The barrel of an air clamp is its cylinder, and screws into a fixture by a 1-7/8-16 UN-2A thread at least 40 mm long; everything else must pass the 45.9 mm bore of its jam nuts. Measured up from the open lower face, it takes a cap with a 38.93 mm pilot and O-ring up to 4.3 mm and an M38x1 thread up to 10.5 mm, a piston in a 32 mm bore whose seal travels to 50.5 mm and which stops at 52.3 mm, then a pressed bushing of 20.68 x 12.7 mm and a seal of 23.8 x 4.2 mm round a 17.42 mm rod. An M5 fitting above the mounting thread feeds the space over the piston; the barrel sees 7 bar, coolant mist and 680 N sideways at the bushing, must be light, and is made 2,000 times a year.

Light weight and coolant point to anodised aluminium, 6061-T6. Turning from bar suits a round part whose bores must line up, and the cylinder is then honed.

- **Outside:** 45.4 mm passes the nuts. The mounting thread stands out to 47.5 mm over 45.3 mm.
- **Lower end:** a 39 mm pilot bore leaves 3.3 mm of wall under the thread's root. At 7 bar that sees 0.7 × 39 / (2 × 3.3) = 4 MPa.
- **Cylinder:** a 32.4 mm relief starts at 50.8 mm, so the hone can run out beyond the seal's travel.
- **Head:** it is one piece with the cylinder, which saves a joint. The 20.64 mm seat grips the bushing by 0.04 mm.
- **Air:** the M5 port has a 12 mm flat. A 3 mm passage slants 10° from it to the bore's end face, so that the drill and its chuck can enter through the open end.

The model, in CadQuery:

```python
"""Body."""

from math import cos, radians, sin, tan
import cadquery as cq

INCH = 25.4
EDGE = 0.3  # broken edges
LEAD_IN = 1.0  # length of the lead-ins that seals pass
LEAD_RISE = 0.5  # their height, about 27 degrees
DRILL_POINT = 140  # carbide drills
JIG_POINT = 118  # HSS drills
BORE = 32.0  # honed
PULL_STROKE = 14.5  # straight
SWING_STROKE = 14.3
STROKE = PULL_STROKE + SWING_STROKE
BODY_D = 45.4
BODY_L = 72.3
CAP_H = 16.0
HEAD_CHAMFER = 4.7
HEAD_BLEND = 0.6  # on both edges of the chamfer
SEAM_CHAMFER = 0.15
ROD_D = 17.4
ROD_HOLE_D = 17.8
MOUNT_D = 47.5  # major diameter within class 2A
MOUNT_PITCH = INCH / 16
MOUNT_FROM = 1.8
MOUNT_L = 45.3
MOUNT_DEPTH = 0.95
MOUNT_ROOT = 0.3
MOUNT_BEVEL = (MOUNT_D - BODY_D) / 2
PORT_Z = 56.1
PORT_D = 5.0
PORT_PITCH = 0.8
PORT_CSK = 6.4
PORT_THREAD_L = 6.0
PORT_DEPTH = 9.0
SPOT_D = 12.0
SPOT_DEPTH = 1.2
SPOT_BLEND = 0.2  # round its floor
PASSAGE_D = 3.0  # from the port down into the bore
PASSAGE_R = 13.0  # at its mouth in the bore's end face
PASSAGE_SLANT = 10  # its axis leaves through the middle of the bore, which gives the drill's chuck room
PILOT_D = 39.0
PILOT_DEPTH = 4.4  # in the body
CAP_THREAD_D = 38.0  # M38x1
SPIGOT_H = 10.5
SOCKET_DEPTH = 11.0  # in the body
SOCKET_RELIEF_D = 38.4
SOCKET_RELIEF_W = 1.5
RECESS_DEPTH = 8.0
CAP_L = CAP_H + SPIGOT_H
RECESS_Z = CAP_L - RECESS_DEPTH
PISTON_L = 20.0
HEEL_H = 1.0  # the rod's heel holds the piston this far off the floor of the cap's recess
ROD_Z = RECESS_Z
BUSH_SEAT_D = 20.64
BUSH_L = 12.7
BUSH_SINK = 0.2
SEAL_GROOVE_D = 23.8
SEAL_GROOVE_W = 4.4
HEAD_LIP = 1.3
HONE_RELIEF_D = 32.4  # the hone's run-out under the head, past the piston seal's travel
HONE_RELIEF_W = 1.5
HONE_RELIEF_RAMP = 0.5
BORE_DEPTH = ROD_Z + HEEL_H + PISTON_L + STROKE - CAP_H
BUSH_TOP = BORE_DEPTH + BUSH_SINK + BUSH_L
SEAL_TOP = BODY_L - HEAD_LIP
PASSAGE_L = (PORT_Z - BORE_DEPTH) / cos(radians(PASSAGE_SLANT))


def point_length(d, angle=DRILL_POINT):
    """Length of a drill's point."""
    return d / 2 / tan(radians(angle / 2))


def turned(outline, plane="XZ"):
    """A turned shape about the plane's Y axis, from its corners as (diameter, height)."""
    return (
        cq.Workplane(plane)
        .polyline([(d / 2, h) for d, h in outline])
        .close()
        .revolve(360, (0, 0, 0), (0, 1, 0))
    )


def groove(inner, outer, z, width):
    """The room of a square groove that starts at z."""
    return turned([(inner, z), (outer, z), (outer, z + width), (inner, z + width)])


def drilled(plane, d, depth, angle=DRILL_POINT):
    """The room of a blind hole, from the plane's origin along its Y axis."""
    return turned([(0, 0), (d, 0), (d, depth), (0, depth + point_length(d, angle))], plane)


def tapped(plane, d, length, drill, depth, countersink):
    """The room of a countersunk, blind tapped hole, from the plane's origin along its Y axis."""
    return turned([(0, 0), (countersink, 0), (d, (countersink - d) / 2), (d, length),
                   (drill, length), (drill, depth), (0, depth + point_length(drill))], plane)


def mount_turn():
    """The room of one turn of the mounting thread."""
    root, over = MOUNT_D / 2 - MOUNT_DEPTH, MOUNT_DEPTH + 0.1
    half = MOUNT_ROOT / 2 + over * tan(radians(30))
    path = cq.Wire.makeHelix(MOUNT_PITCH, MOUNT_PITCH, root)
    return (
        cq.Workplane("XZ")
        .polyline([(root, -MOUNT_ROOT / 2), (root + over, -half), (root + over, half), (root, MOUNT_ROOT / 2)])
        .close()
        .sweep(cq.Workplane(obj=path), isFrenet=True)
    )


mount_to, run_out = MOUNT_FROM + MOUNT_L, BORE_DEPTH - HONE_RELIEF_W
body = turned([
    (0, 0), (BODY_D - 2 * SEAM_CHAMFER, 0), (BODY_D, SEAM_CHAMFER),
    (BODY_D, MOUNT_FROM - MOUNT_BEVEL), (MOUNT_D, MOUNT_FROM), (MOUNT_D, mount_to), (BODY_D, mount_to + MOUNT_BEVEL),
    (BODY_D, BODY_L - HEAD_CHAMFER), (BODY_D - 2 * HEAD_CHAMFER, BODY_L), (0, BODY_L)])
body = body.edges("%CIRCLE").edges(">>Z[-1] or >>Z[-2]").fillet(HEAD_BLEND)

# Pilot, cap thread, cylinder, bushing seat and rod hole
body = body.cut(turned([
    (0, 0), (PILOT_D + 2 * LEAD_RISE, 0), (PILOT_D, LEAD_IN), (PILOT_D, PILOT_DEPTH),
    (CAP_THREAD_D, PILOT_DEPTH + (PILOT_D - CAP_THREAD_D) / 2), (CAP_THREAD_D, SOCKET_DEPTH),
    (BORE + 2 * LEAD_RISE, SOCKET_DEPTH), (BORE, SOCKET_DEPTH + LEAD_IN), (BORE, run_out),
    (HONE_RELIEF_D, run_out + HONE_RELIEF_RAMP), (HONE_RELIEF_D, BORE_DEPTH),
    (BUSH_SEAT_D + 2 * EDGE, BORE_DEPTH), (BUSH_SEAT_D, BORE_DEPTH + EDGE), (BUSH_SEAT_D, BUSH_TOP),
    (ROD_HOLE_D, BUSH_TOP), (ROD_HOLE_D, BODY_L - SEAM_CHAMFER), (ROD_HOLE_D + 2 * SEAM_CHAMFER, BODY_L),
    (0, BODY_L)]))
body = body.cut(groove(BORE, SOCKET_RELIEF_D, SOCKET_DEPTH - SOCKET_RELIEF_W, SOCKET_RELIEF_W))
body = body.cut(groove(ROD_D, SEAL_GROOVE_D, SEAL_TOP - SEAL_GROOVE_W, SEAL_GROOVE_W))

# Clamping port and its passage
spot_centre = (0, SPOT_DEPTH - BODY_D / 2, PORT_Z)
spot = (
    cq.Workplane(cq.Plane(spot_centre, (1, 0, 0), (0, 1, 0)))
    .circle(SPOT_D / 2)
    .extrude(-2 * SPOT_DEPTH)
    .faces(">Y")
    .edges()
    .fillet(SPOT_BLEND)
)
port = cq.Plane(spot_centre, (1, 0, 0), (0, 0, 1))
slant = radians(PASSAGE_SLANT)
passage = cq.Plane((0, -PASSAGE_R, BORE_DEPTH), (1, 0, 0), (0, -cos(slant), -sin(slant)))
body = body.cut(spot)
body = body.cut(tapped(port, PORT_D, PORT_THREAD_L, PORT_D - PORT_PITCH, PORT_DEPTH, PORT_CSK))
body = body.cut(
    drilled(passage, PASSAGE_D, PASSAGE_D + PASSAGE_L, JIG_POINT).translate(passage.yDir * -PASSAGE_D)
)

# Mounting thread
turn = mount_turn().val()
turns = [
    turn.moved(cq.Location((0, 0, k * MOUNT_PITCH)))
    for k in range(int((mount_to + MOUNT_BEVEL) / MOUNT_PITCH) + 1)
]

result = cq.Workplane(obj=body.val().cut(*turns).clean())
```
